Between a tool's plastic cover and the metal changer above it there is a 1 mm gap that has to be closed to IP54. The joint is in plain view and gets wiped with disinfectant.

Take z = 0 at the cover's flat top, which is 71 mm across with a 61.4 mm hole. The changer's flange is 63 mm across and sits at z = 1. Its 61 mm spigot goes down through the hole. Bolts draw the flange to its height whatever your part does, but the cover is thin, so press on it lightly. A gate mark, up to 0.5 mm high and under 1.5 mm wide, stands on the cover somewhere on a radius of 33.2 mm, and fitters won't look for it. The step from cover to flange should look finished. 1,500 a year.

Silicone stays soft and stands wiping, and a compression mould suits a small round part. It parts at the lower face.

The seal is an inner lip, from the 61 mm spigot out to the flange's 63 mm edge. It is 1.2 mm thick and gets squeezed to 1 mm, 17%. Since the cover's hole is 61.4 mm, the land that really seals is 0.8 mm wide, and so narrow a land presses only lightly on the cover.

Outside the flange the ring is 2 mm high and slopes from 71 mm at the bottom to 69 mm at the top, which covers the step.

A groove in the underside, 0.7 mm deep and 3 mm wide at its mouth, clears the gate mark. It runs all the way round, so the ring goes on at any angle, and it starts 0.2 mm outside the sealing land.

CAD program (FreeCAD, mm):

```python
"""Seal ring."""

import FreeCAD as App
import Part
from FreeCAD import Vector

RING_D, RING_TOP_D, RING_H = 71, 69, 2
RING_WEB_FREE = 1.2
GATE_R, GATE_GROOVE_W, GATE_GROOVE_FLOOR_W, GATE_GROOVE_DEPTH = 33.2, 3, 1.8, 0.7  # a groove under the ring clears the vestige of the cover's gate
CHANGER_D = 63
SPIGOT_D = 61


def gate_groove():
    """It runs all round, outside the land that seals, so the ring goes on any way round."""
    outer = Part.makeCone(GATE_R + GATE_GROOVE_W / 2, GATE_R + GATE_GROOVE_FLOOR_W / 2, GATE_GROOVE_DEPTH)
    inner = Part.makeCone(GATE_R - GATE_GROOVE_W / 2, GATE_R - GATE_GROOVE_FLOOR_W / 2, GATE_GROOVE_DEPTH)
    return outer.cut(inner)


groove = gate_groove()
ring = Part.makeCone(RING_D / 2, RING_TOP_D / 2, RING_H)
ring = ring.cut(Part.makeCylinder(SPIGOT_D / 2, RING_H))
ring = ring.cut(Part.makeCylinder(CHANGER_D / 2, RING_H - RING_WEB_FREE, Vector(0, 0, RING_WEB_FREE)))
ring = ring.cut(groove)

result = ring.removeSplitter()
Part.show(result)
```
